Standing off a 3 mm thick base plate on a fuselage wall, the tray carries a mini servo: a body of 32.4 × 16.8 mm, centred on the tray's length and 10.6 mm from the base's face, that is lowered in from above with a 6 mm lead boot sticking out of one end, and hangs by lugs 44.8 mm long overall with wood screws at 39.6 × 8 mm. The base has slots 3.25 mm high, one 12.25 mm long in the middle and two from 17.4 mm out to its ends at 24.5 mm, and under each end of the tray a 3 mm thick brace sends up a tab from 8 to 11 mm off the base. The servo's pushrod pulls lengthways with up to 47 N, 14.4 mm above the tray, and parcels squeeze the front edge with 20 N; there is room for 29 mm from the base, and we need 20,000 a year.

This is a flat frame with slots, so laser-cut 3 mm plywood makes it without a tool, and it glues to the base. Three tenons, 7, 12 and 7 mm long, go into the base's slots.

The window is 35 × 18.6 mm. Its 2.6 mm of extra length lets the servo go in tipped, boot first. At the base's side the body has 0.2 mm of gap, which keeps it close to the wall, and 1.6 mm at the front.

Around the window I leave 7 mm at each end for the lugs, 2 mm along the base, and 4 mm in front. That front rail is the weak place: 20 N in its middle gives at most 20 × 35 / 4 = 175 N mm on 6 mm³, or 29 MPa, which has to be tested. The pushrod tips the servo with 47 × 14.4 = 677 N mm, about 9 N on each lug screw. These stand only 2.3 mm from the window's edge, where a screw driven into undrilled plywood could split it, so the tray has four pilot holes of 1.5 mm, for 2 mm screws, at 39.6 × 8 mm round the body's centre.

The part in CadQuery (millimetres):

```python
"""Tray. x counts from its middle, y from the servo's centre line toward the base, whose face is at BASE_Y; z = 0 is the underside."""

import cadquery as cq

PLY, JOINT_PLAY = 3, 0.25
MOUNT_L = 49
BASE_Y = 10.6
TRAY_FRONT_Y = -14
TRAY_R = 1.6
WINDOW_L, WINDOW_W, WINDOW_Y, WINDOW_R = 35, 18.6, -0.7, 1.2
END_TENON, MID_TENON = 7, 12
GUSSET_REACH = 11
GUSSET_TAB = 3
LUG_PITCH, LUG_PILOT = (39.6, 8), 1.5  # for 2 mm wood screws

half = MOUNT_L / 2
tray = (
    cq.Workplane("XY")
    .box(MOUNT_L, BASE_Y - TRAY_FRONT_Y, PLY, centered=(True, False, False))
    .translate((0, TRAY_FRONT_Y, 0))
    .faces("<Y")
    .edges("|Z")
    .fillet(TRAY_R)
)

tenon_y = BASE_Y + PLY / 2
end_x = (MOUNT_L - END_TENON) / 2
tenons = (
    cq.Workplane("XY")
    .center(0, tenon_y)
    .rect(MID_TENON, PLY)
    .pushPoints([(-end_x, 0), (end_x, 0)])
    .rect(END_TENON, PLY)
    .extrude(PLY)
)
tray = tray.union(tenons)

window = (
    cq.Workplane("XY")
    .center(0, WINDOW_Y)
    .rect(WINDOW_L, WINDOW_W)
    .extrude(PLY)
    .edges("|Z")
    .fillet(WINDOW_R)
)
tray = tray.cut(window)

tab_y = BASE_Y - GUSSET_REACH + GUSSET_TAB / 2
notches = (
    cq.Workplane("XY")
    .pushPoints([(-half, tab_y), (half, tab_y)])
    .rect(2 * PLY, GUSSET_TAB + JOINT_PLAY)
    .extrude(PLY)
)
lugs = cq.Workplane("XY").rarray(*LUG_PITCH, 2, 2).circle(LUG_PILOT / 2).extrude(PLY)

result = tray.cut(notches).cut(lugs)
```
